This rail carries 100 mm arc blanks (inside radius 40) from two feed tyres, under one grinding wheel, to a second that takes 0.4 mm off their inner arc from below. Datum: the left dowel at the pedestal's top, x toward the coming work. The pedestal runs from x = -23 to 543, with 8 mm dowels at 0 and 520. At y = ±38 it has M8 threads at x = 0, 285 and 520; side guides at z = 20 need M6 at -17, 267 and 491. The lower wheel's axis is at x = -165, at most z = -82; its radius is 120.5, and 135 over flanges at y = ±24 to ±30. The next rail starts at x = -190, crown at z = 38. The lower tyre, radius 85, has its axis at x = 645, at most z = -41.9. Loads are 300 N at x = 210, 245 N at the wheel's end and 750 N at the tyre's. Abrasive coolant; 40 a year.

The rail itself sets the lower wheel's cut: its crown lies at 37.6 mm, 0.4 below the next rail. Stainless 420, milled from flat bar, hardened and ground, keeps that height in abrasive coolant.

- **Wheel tip:** it ends 25 mm from the wheel's axis, so a 100 mm blank has only 50 mm to bridge. Its underside follows the wheel's arc, 0.5 mm clear at the wheel's highest setting, and leaves about 1.2 mm of metal. At 18 mm from the axis none would be left.
- **Flanges:** the 46 mm crown stands 1 mm inside each. The ledges stop 111 mm from the axis, 3 mm clear of the rims.
- **Dowels:** the round hole is at the wheel's end, where the tip must stay in place. The slot at the other end takes up errors over 520 mm.
- **Tyre end:** a hollow of radius 87 clears the tyre by 2 mm, and the crown falls by 0.6 mm over 25 to receive the work.

The model, in OpenSCAD:

```openscad
// Middle rail.

$fn = 192;

SLIP = 0.02;
WORK_RI = 40;
WORK_W = 48;
WORK_Z = 798;  // centre of both arcs
RAIL_TOP = WORK_Z + WORK_RI;
INNER_STOCK = 0.4;
LOWER_X = -400;
LOWER_R = 120.5;
CHORD_ROOM = 222;
CHORD_CORNER = 4;
LOWER_Z = RAIL_TOP - LOWER_R;
LOWER_IN = 0.5;  // the lower wheel stops just under the rails' tips, which reach over it
TIP_GAP = 0.5;
TIP_X = 25;
FEED_X = 410;
FEED_R = 85;
PINCH = 0.5;  // so far is each tyre pressed onto the work
FEED_Z = RAIL_TOP - INNER_STOCK - FEED_R + PINCH;
FEED_IN = 5;
BED_W = 100;
BED_TOP = 800;
LEDGE_Z = 820;
RAIL_SCREW_Y = 38;
RAIL_CROWN_W = WORK_W - 2;
RAIL_SCREW_Z = 811;
DOWEL_SLOT = 4;
RAIL_ARC_Z = WORK_Z - INNER_STOCK;  // centre of the crown
RAIL_LEAD_IN = [25, 0.6];  // length and fall
RAIL_SCREWS = [-235, 50, 285];
SIDE_GUIDE_X = 144;
SIDE_GUIDE_ROW = [-396, -112, 112];
CLEAR_8 = 9;

span = [LOWER_X + TIP_X, FEED_X - 39];
eps = 0.01;

// Upright holes between two levels.
module holes(d, low, high, at) {
    for (p = at)
        translate([p[0], p[1], low])
            cylinder(d = d, h = high - low);
}

// A disc whose rim has the work's inner arc, with that radius in the middle.
module wheel_room(radius) {
    half = WORK_W / 2;
    reach = asin(half / WORK_RI);
    steps = 24;
    rotate_extrude()
        polygon(concat(
            [[0, -half]],
            [for (i = [-steps:steps])
                let (a = reach * i / steps)
                [radius - WORK_RI + WORK_RI * cos(a), WORK_RI * sin(a)]],
            [[0, half]]));
}

module crown() {
    translate([span[0], 0, 0])
        rotate([90, 0, 90])
            linear_extrude(span[1] - span[0])
                intersection() {
                    translate([0, RAIL_ARC_Z])
                        circle(WORK_RI);
                    translate([-RAIL_CROWN_W / 2, BED_TOP])
                        square([RAIL_CROWN_W, 50]);
                }
}

// The ledges leave room for the wheel's flanges.
module ledges() {
    start = LOWER_X + CHORD_ROOM / 2;
    translate([0, 0, BED_TOP])
        linear_extrude(LEDGE_Z - BED_TOP)
            offset(r = -CHORD_CORNER) offset(delta = CHORD_CORNER)
                union() {
                    translate([span[0], -RAIL_CROWN_W / 2])
                        square([span[1] - span[0], RAIL_CROWN_W]);
                    translate([start, -BED_W / 2])
                        square([span[1] - start, BED_W]);
                }
}

// A slight cone over the crown's end.
module lead_in() {
    run = RAIL_LEAD_IN[0];
    fall = RAIL_LEAD_IN[1];
    tip = span[1];
    translate([0, 0, RAIL_ARC_Z])
        rotate([0, 90, 0])
            rotate([0, 0, 135])
                rotate_extrude(angle = 90)
                    polygon([
                        [WORK_RI + fall, tip - 2 * run],
                        [WORK_RI - 2 * fall, tip + run],
                        [WORK_RI + fall, tip + run]
                    ]);
}

module dowel_holes() {
    fixed = RAIL_SCREWS[0];
    free = RAIL_SCREWS[2];

    // the drill goes a little further
    holes(8 + SLIP, BED_TOP - eps, BED_TOP + 12, [[fixed, 0]]);
    holes(8 + SLIP - 0.2, BED_TOP - eps, BED_TOP + 13.5, [[fixed, 0]]);

    hull()
        holes(8 + SLIP, BED_TOP - eps, BED_TOP + 12,
              [for (side = [-1, 1]) [free + side * DOWEL_SLOT / 2, 0]]);
}

module middle_rail() {
    at = [for (x = RAIL_SCREWS, side = [-1, 1]) [x, side * RAIL_SCREW_Y]];
    guide_at = [for (x = SIDE_GUIDE_ROW, side = [-1, 1])
        [SIDE_GUIDE_X + x, side * RAIL_SCREW_Y]];

    difference() {
        union() {
            crown();
            ledges();
        }
        lead_in();

        // the tip follows the wheel's arc
        translate([LOWER_X, 0, LOWER_Z + LOWER_IN])
            rotate([90, 0, 0])
                wheel_room(LOWER_R + TIP_GAP);

        translate([FEED_X, 0, FEED_Z + FEED_IN])
            rotate([90, 0, 0])
                cylinder(r = FEED_R + 2, h = BED_W + 2, center = true);

        holes(CLEAR_8, BED_TOP - eps, LEDGE_Z + eps, at);
        holes(15, RAIL_SCREW_Z, LEDGE_Z + eps, at);
        dowel_holes();
        holes(6, BED_TOP - eps, LEDGE_Z + eps, guide_at);
    }
}

translate([-RAIL_SCREWS[0], 0, -BED_TOP])
    middle_rail();
```
